The base carries everything in a 0.9 kg plug-in supply, case 86.4×190.5×38.5. Datum: left side, inlet face, underside (x/y/z, mm).

Cover: M3 screws from above at 49.5/-0.7, 81.6/14, 81.6/51; from each side at y 184, z 30.5. Its 0.8 skirt laps the left side. On the right, 0.8 tongues lie on the wall at y 9.4–22.3, 27–36.4, 45.2–54.6 and 137.7–156, and a threaded flange inside the wall takes the side screw.

Fan: 40 square (seal 41.2 wide), centre x 24.2, z 20.2, y -5.2 to 25.8; four 4 mm screws at 32.

Inlet, lowered in: x 66.6, z 19.25, groove 0.9 round an opening 19.8×27.7. Its data block bears on x 54.

Board: underside z 5, M3 at 9.5/33.5, 78.5/37.5, 78.5/96, 38/152.5, 8.4/180.5, 79.6/183; earth M3.5 at 51.5/22.

Latch spring, right side: 2.5 mm rivets at y 55.75 and 63.25, mid-height, flush outside; catches emerge at y 7–14.5, z 12.15 and 26.35; tongue swings in to x 80.1.

Lamp: 6.2 hole, x 48.3, z 30.4. Handle: M3, x 49.4, z 13.3, 140 N; cheek 11.4 high at the left edge, z 19.25.

200,000 yearly.

Galvanised steel 0.8 thick fits the inlet's 0.9 groove and lets floor, side walls and a stepped front fold from one blank. At this volume that is a progressive die, with inside radii of 0.8 and reliefs where bends meet.

The fan spans z 0.2 to 40.2, more than the case's height, so the floor is cut away 41.6 wide back to y 26.3 and the panel holds the fan by four ears. The left wall stands 0.8 inward for the cover's skirt.

Plain sheet gives M3 under two turns of thread. Collars extruded 1 mm make it 1.8 mm, over three turns, also where the handle pulls.

A dimple 1.5 deep in the right wall sinks the rivets' heads. The catch slots are 8.3 long, 0.4 more than the catch at each end, so a hard pull ends on the wall. The front window's edge at x 80.1 stops the latch's tongue. Standoffs clinch into round holes in the floor.

The part in FreeCAD (millimetres):

```python
"""Base."""

import FreeCAD as App
import Part
from FreeCAD import Vector

W, L, H = 86.4, 190.5, 38.5
T, R = 0.8, 0.8  # sheet, inside bend radius
B = T + R
DIE_ROLL = 0.2  # punched from outside, the cut edges are rounded there and the burr lies inside
UNDER = H - T  # the cover's underside
STEP_X, STEP_Y, STEP_END = 54, -6, 11  # the fan's panel stands forward
RELIEF = 1
WELL_X0, WELL_X1, WELL_Y = 3.4, 45, 26.3  # the fan is taller than the case
COVER_SCREWS = [(49.5, -0.7), (81.6, 14), (81.6, 51)]
REAR_SCREW = (184, 30.5)  # y, z: one in each side
TAB = 9  # screw tabs
COLLAR_H = 1
SINK_D, SINK_HOLE = 5.5, 4.4  # countersinks
WALL_TOPS = [(56, 137.2), (174.5, L)]  # where the right wall is flush with the cover
RECESS_R = 1.5
FAN_X = 24.2
FAN_Z = 20.2
FAN_S = 40
FAN_P = 32
OPENING, EAR = 38.6, 8.3  # the panel's air opening and its four screw ears
LAMP_X = 48.3
LAMP_Z = 30.4
LAMP_HOLE = 6.2
GRIP_Z = H / 2
CHEEK_H = 11.4
FOOT_X = 49.4
FOOT_Z = 13.3
INLET_X, INLET_Z = 66.6, H / 2
SEAT_X0, SEAT_X1, SEAT_H = INLET_X - 9.9, INLET_X + 9.9, 27.7
PORT_W = 7
LATCH_Z = H / 2
LEAF_H = 15
WINDOW_X, WINDOW_H = 80.1, 17.2
CATCH_Y = 7
CATCH_L = 7.5
SEAT_Y = 59.5
DIMPLE = (15, 7.5)
DIMPLE_H = 1.5
RIVET_D = 2.5
RIVET_PITCH = 7.5
POSTS = [(9.5, 33.5), (78.5, 96), (78.5, 37.5), (38, 152.5), (8.4, 180.5), (79.6, 183)]
POST_D = 4.2
EARTH_POST = (51.5, 22)
EARTH_POST_D = 5.4

XY = App.Rotation()
XZ = App.Rotation(Vector(1, 0, 0), 90)  # faces the front
YZ = App.Rotation(Vector(1, 1, 1), 120)  # faces right


def upright(shape):
    """The edges along z."""
    return [e for e in shape.Edges if e.BoundBox.ZLength > T / 2]


def patch(plane, x0, x1, y0, y1, r=0):
    """A rectangle of sheet on a plane; r rounds its corners."""
    piece = Part.makeBox(x1 - x0, y1 - y0, T, Vector(x0, y0, 0))
    if r:
        piece = piece.makeFillet(r, upright(piece))
    piece.Placement = plane
    return piece


def elbow(start, end, a, b):
    """A square bend about the axis from start to end, between the directions a and b."""
    start, end = Vector(*start), Vector(*end)
    s = 0.5**0.5
    outline = Part.Wire([
        Part.makeLine(start + a * R, start + a * B),
        Part.Arc(start + a * B, start + (a + b) * (B * s), start + b * B).toShape(),
        Part.makeLine(start + b * B, start + b * R),
        Part.Arc(start + b * R, start + (a + b) * (R * s), start + a * R).toShape(),
    ])
    return Part.Face(outline).extrude(end - start)


def is_bend(face):
    """The outside of a bend."""
    return isinstance(face.Surface, Part.Cylinder) and any(
        isinstance(e.Curve, Part.Circle) and abs(e.Curve.Radius - B) < 0.001 for e in face.Edges
    )


def is_panel(face):
    """The outside of the floor, the right wall or one of the front panels."""
    if not isinstance(face.Surface, Part.Plane):
        return False
    c = face.CenterOfMass
    return face.Area > 20 and min(abs(d) for d in (c.z, c.x - W, c.y, c.y - STEP_Y)) < 0.001


def cut_edges(part):
    """The punched edges of the outer panels."""  # without round holes and short edges that run into a bend
    bends = [f for f in part.Faces if is_bend(f)]
    seams = [e for f in bends for e in f.Edges]
    ends = [v for f in bends for v in f.Vertexes]

    def punched(e):
        if e.isClosed() or any(e.isSame(seam) for seam in seams):
            return False
        return e.Length > 30 or not any(v.isSame(end) for v in e.Vertexes for end in ends)

    return [e for f in part.Faces if is_panel(f) for e in f.Edges if punched(e)]


LEFT, RIGHT, FRONT = Vector(-1, 0, 0), Vector(1, 0, 0), Vector(0, -1, 0)
BACK, DOWN, UP = Vector(0, 1, 0), Vector(0, 0, -1), Vector(0, 0, 1)
FAN_HOLES = [(FAN_X + x * FAN_P / 2, FAN_Z + z * FAN_P / 2) for x in (-1, 1) for z in (-1, 1)]
COLLARS = [(Vector(x, y, UNDER - T), DOWN) for x, y in COVER_SCREWS] + [
    (Vector(FOOT_X, STEP_Y + T, FOOT_Z), BACK),
    (Vector(2 * T, *REAR_SCREW), RIGHT),
]
rolled = True

front, fold, top = STEP_Y + B, UNDER - B, H - B
tabs = [(y - TAB / 2, y + TAB / 2) for _, y in COVER_SCREWS[1:]]
tab_x0, tab_x1 = WELL_X1 + 0.7, STEP_X - B
jambs = [sorted(INLET_Z + side * z for z in (PORT_W / 2 + RELIEF, SEAT_H / 2 - 0.6)) for side in (-1, 1)]

# floor
outline = [
    (T + B, front), (WELL_X0, front), (WELL_X0, WELL_Y), (WELL_X1, WELL_Y), (WELL_X1, front),
    (tab_x1, front), (tab_x1, B), (W - B, B), (W - B, L), (T + B, L), (T + B, front),
]
floor = Part.Face(Part.makePolygon([Vector(x, y, 0) for x, y in outline])).extrude(UP * T)
floor = floor.makeFillet(1, [e for e in upright(floor) if abs(e.CenterOfMass.y - WELL_Y) < 0.5])
for x, y in POSTS:
    floor = floor.cut(Part.makeCylinder(POST_D / 2, T, Vector(x, y, 0)))
floor = floor.cut(Part.makeCylinder(EARTH_POST_D / 2, T, Vector(*EARTH_POST, 0)))

# left wall, inside the cover's skirt
left_wall = patch(App.Placement(Vector(T, 0, 0), YZ), front, L, B, top)

# right wall
plane = App.Placement(Vector(W - T, 0, 0), YZ)
right_wall = patch(plane, B, L, B, UNDER)
for y0, y1 in WALL_TOPS:
    right_wall = right_wall.fuse(patch(plane, y0, y1, B, H))
for y0, y1 in tabs:
    right_wall = right_wall.cut(patch(plane, y0 - RELIEF, y1 + RELIEF, fold - 0.6, H))
    right_wall = right_wall.fuse(patch(plane, y0, y1, B, fold))
for z in (LATCH_Z - (LEAF_H - B) / 2, LATCH_Z + (LEAF_H - B) / 2):
    right_wall = right_wall.cut(
        patch(plane, CATCH_Y - 0.4, CATCH_Y + CATCH_L + 0.4, z - (B + 1) / 2, z + (B + 1) / 2, 0.4)
    )

# fan panel, in three leaves
fan_plane = App.Placement(Vector(0, STEP_Y + T, 0), XZ)
relief = patch(fan_plane, WELL_X1 - RELIEF, WELL_X1, 0, B + 0.6)
fan_panel = (
    patch(fan_plane, T + B, FAN_X, B, top)
    .fuse(patch(fan_plane, WELL_X1 - EAR, tab_x1, B, fold))
    .cut(patch(fan_plane, tab_x0 - RELIEF, tab_x0, fold - 0.6, H))
    .cut(patch(fan_plane, 0, FAN_X, GRIP_Z - CHEEK_H / 2 - 0.2, GRIP_Z + CHEEK_H / 2 + 0.2))
    .cut(relief)
)
inner = FAN_P / 2 - EAR / 2 + 0.2
for x0, x1 in ((FAN_X - inner - EAR, FAN_X - inner), (FAN_X + inner, FAN_X + inner + EAR)):
    fan_panel = fan_panel.fuse(patch(fan_plane, x0, x1, FAN_Z + inner, FAN_Z + FAN_S / 2 + 0.1, 1.5))
    fan_panel = fan_panel.fuse(patch(fan_plane, x0, min(x1, WELL_X1 - RELIEF), 0.1, EAR, 1.2))
fan_panel = fan_panel.cut(patch(fan_plane, FAN_X - inner, FAN_X + inner, -H, 2 * H)).removeSplitter()
holes = [(FAN_X, FAN_Z, OPENING)] + [(x, z, 4.3) for x, z in FAN_HOLES] + [(LAMP_X, LAMP_Z, LAMP_HOLE)]
for x, z, d in holes:
    fan_panel = fan_panel.cut(Part.makeCylinder(d / 2, T, Vector(x, STEP_Y, z), BACK))

# inlet panel with the latch's window, and the lip under the inlet
bands = [(B, LATCH_Z - WINDOW_H / 2), (LATCH_Z + WINDOW_H / 2, UNDER)]
plane = App.Placement(Vector(0, T, 0), XZ)
inlet_panel = (
    patch(plane, SEAT_X1, W - B, 0.1, UNDER)
    .cut(patch(plane, WINDOW_X, W, bands[0][1], bands[1][0]))
    .fuse(patch(plane, SEAT_X0, SEAT_X1 - 0.2, B, INLET_Z - SEAT_H / 2))
)
for z0, z1 in jambs:  # left of the inlet
    inlet_panel = inlet_panel.fuse(patch(plane, STEP_X + R, SEAT_X0, z0, z1))

# the step between the two panels; it also backs the data block
plane = App.Placement(Vector(STEP_X - T, 0, 0), YZ)
step = (
    patch(plane, front, -R, B + RELIEF, fold - RELIEF)
    .cut(patch(plane, -R - 0.6, 0, jambs[0][1], jambs[1][0]))
    .fuse(patch(plane, front, STEP_END, INLET_Z - PORT_W / 2, INLET_Z + PORT_W / 2, 1))
)

base = floor.multiFuse([left_wall, right_wall, fan_panel, inlet_panel, step])

# tabs for the cover's screws
plane = App.Placement(Vector(0, 0, UNDER - T), XY)
tab = patch(plane, tab_x0, tab_x1, front, 3.5)
base = base.fuse(tab.makeFillet(1, [e for e in upright(tab) if e.CenterOfMass.y > 3]))
for y0, y1 in tabs:
    tab = patch(plane, 78, W - B, y0, y1)
    base = base.fuse(tab.makeFillet(1, [e for e in upright(tab) if e.CenterOfMass.x < 79]))

bends = [
    elbow((T + B, front, B), (T + B, L, B), LEFT, DOWN),
    elbow((W - B, B, B), (W - B, L, B), RIGHT, DOWN),
    elbow((WELL_X1, front, B), (tab_x1, front, B), FRONT, DOWN),
    elbow((SEAT_X0, B, B), (SEAT_X1 - 0.2, B, B), FRONT, DOWN),
    elbow((tab_x0, front, fold), (tab_x1, front, fold), FRONT, UP),
    elbow((tab_x1, front, B + RELIEF), (tab_x1, front, fold - RELIEF), FRONT, RIGHT),
]
for z0, z1 in ((B, GRIP_Z - CHEEK_H / 2 - 0.2), (GRIP_Z + CHEEK_H / 2 + 0.2, top)):
    bends.append(elbow((T + B, front, z0), (T + B, front, z1), FRONT, LEFT))
for z0, z1 in jambs:
    bends.append(elbow((STEP_X + R, -R, z0), (STEP_X + R, -R, z1), LEFT, BACK))
for z0, z1 in bands:
    bends.append(elbow((W - B, B, z0), (W - B, B, z1), FRONT, RIGHT))
for y0, y1 in tabs:
    bends.append(elbow((W - B, y0, fold), (W - B, y1, fold), RIGHT, UP))
base = base.multiFuse(bends)

# sinks the rivets' heads
seat_x = W - T - DIMPLE_H
seat_l, seat_w = DIMPLE[0] + 2 * DIMPLE_H, DIMPLE[1] + 2 * DIMPLE_H
seat = Part.makeBox(DIMPLE_H + T, seat_l, seat_w, Vector(seat_x, SEAT_Y - seat_l / 2, LATCH_Z - seat_w / 2))
seat = seat.makeFillet(RECESS_R + DIMPLE_H, [e for e in seat.Edges if e.BoundBox.XLength > DIMPLE_H])
seat = seat.makeChamfer(DIMPLE_H, [e for e in seat.Edges if e.BoundBox.XMax < seat_x + 0.1])
base = base.fuse(seat).cut(seat.translated(Vector(T, 0, 0)))
for y in (SEAT_Y - RIVET_PITCH / 2, SEAT_Y + RIVET_PITCH / 2):
    base = base.cut(Part.makeCylinder((RIVET_D + 0.1) / 2, 4 * DIMPLE_H, Vector(W, y, LATCH_Z), LEFT))

for at, way in COLLARS:  # extruded and tapped M3
    base = base.fuse(Part.makeCylinder(1.5 + T / 2, COLLAR_H, at, way))
    base = base.cut(Part.makeCylinder(1.5, 2 * COLLAR_H, at - way * COLLAR_H, way))

at = Vector(W, *REAR_SCREW)
base = base.cut(Part.makeCylinder(SINK_HOLE / 2, T, at, LEFT))
base = base.cut(Part.makeCone(SINK_D / 2, 0, SINK_D / 2, at, LEFT))

if rolled:
    # the sheet around the end of the fan panel's bend relief is rolled as a piece of its own
    x0, x1, z0, z1 = WELL_X1 - RELIEF - 1, WELL_X1 + 1, B + 0.3, B + 1.4
    piece = patch(fan_plane, x0, x1, z0, z1)

    def at_relief(e):
        c = e.CenterOfMass
        return WELL_X1 - RELIEF - 0.1 < c.x < WELL_X1 + 0.1 and c.y < STEP_Y + 0.1 and c.z < B + 0.7

    relief_end = piece.cut(relief)
    relief_end = relief_end.makeFillet(DIE_ROLL, [e for e in relief_end.Edges if at_relief(e)])

    def outside_piece(e):
        c = e.CenterOfMass
        return not (x0 - 0.01 < c.x < x1 + 0.01 and z0 - 0.01 < c.z < z1 + 0.01)

    base = base.cut(piece).removeSplitter()
    base = base.makeFillet(DIE_ROLL, [e for e in cut_edges(base) if outside_piece(e)]).fuse(relief_end)

result = base.removeSplitter()
Part.show(result)
```
